- One of the two side plates of a caster fork; four a year.
- Datum: the swivel axis, at the top face of the fork's crown plate.
- Crown: 5 mm thick steel, from 44 mm on the wheel's side of the axis to 22 mm on the other. The cheek is joined permanently to its long edge.
- Wheel: 150 mm in diameter, on an M8 bolt 45 mm from the swivel axis and 85 mm below the datum.
- Load per cheek: 104 N upward in a bump and 18 N sideways at the bolt.
- Grit from walkways, and a splash from a leftover puddle at times.

The cheek is a flat plate, so I laser-cut it from 3 mm S355, which welds well to the steel crown. It is zinc plated after welding, so that the joint is covered too.

The top edge is 66 mm long and matches the crown, which gives the weld its full length. From there the plate sweeps across to the wheel bolt and narrows to a 13 mm radius round an 8.2 mm hole. That leaves about 9 mm of steel beside the bolt.

Sideways force decides the thickness. Taken as a plain cantilever below the crown, 18 N over 80 mm is 1.4 Nm. On 66 × 3² / 6 = 99 mm³ that is 15 MPa, so 3 mm has ample reserve for knocks. With no bends, the same blank serves as left or right cheek.

The model, in FreeCAD:

```python
"""Fork cheek. y = 0 is the top of the crown; the wheel trails toward -x."""

import math

import FreeCAD as App
import Part
from FreeCAD import Vector

CASTER_D = 150
TRAIL = 45
FORK_T = 3
FORK_TOP = 160
FORK_BACK = 22
FORK_FRONT = -44
FORK_EYE_R = 13
FORK_DROP = FORK_TOP - CASTER_D / 2


def polar(radius, angle):
    return Vector(radius * math.cos(math.radians(angle)), radius * math.sin(math.radians(angle)), 0)


eye = Vector(-TRAIL, -FORK_DROP, 0)
behind, ahead = eye + polar(FORK_EYE_R, -38), eye + polar(FORK_EYE_R, 170)
outline = Part.makePolygon([
    ahead,
    Vector(FORK_FRONT, -12, 0),
    Vector(FORK_FRONT, 0, 0),
    Vector(FORK_BACK, 0, 0),
    Vector(FORK_BACK, -20, 0),
    behind,
])
arc = Part.Arc(behind, Vector(-TRAIL, -FORK_DROP - FORK_EYE_R, 0), ahead).toShape()
part = Part.Face(Part.Wire(outline.Edges + [arc])).extrude(Vector(0, 0, FORK_T))
part = part.cut(Part.makeCylinder(8.2 / 2, FORK_T + 2, eye - Vector(0, 0, 1)))

result = part
Part.show(result)
```
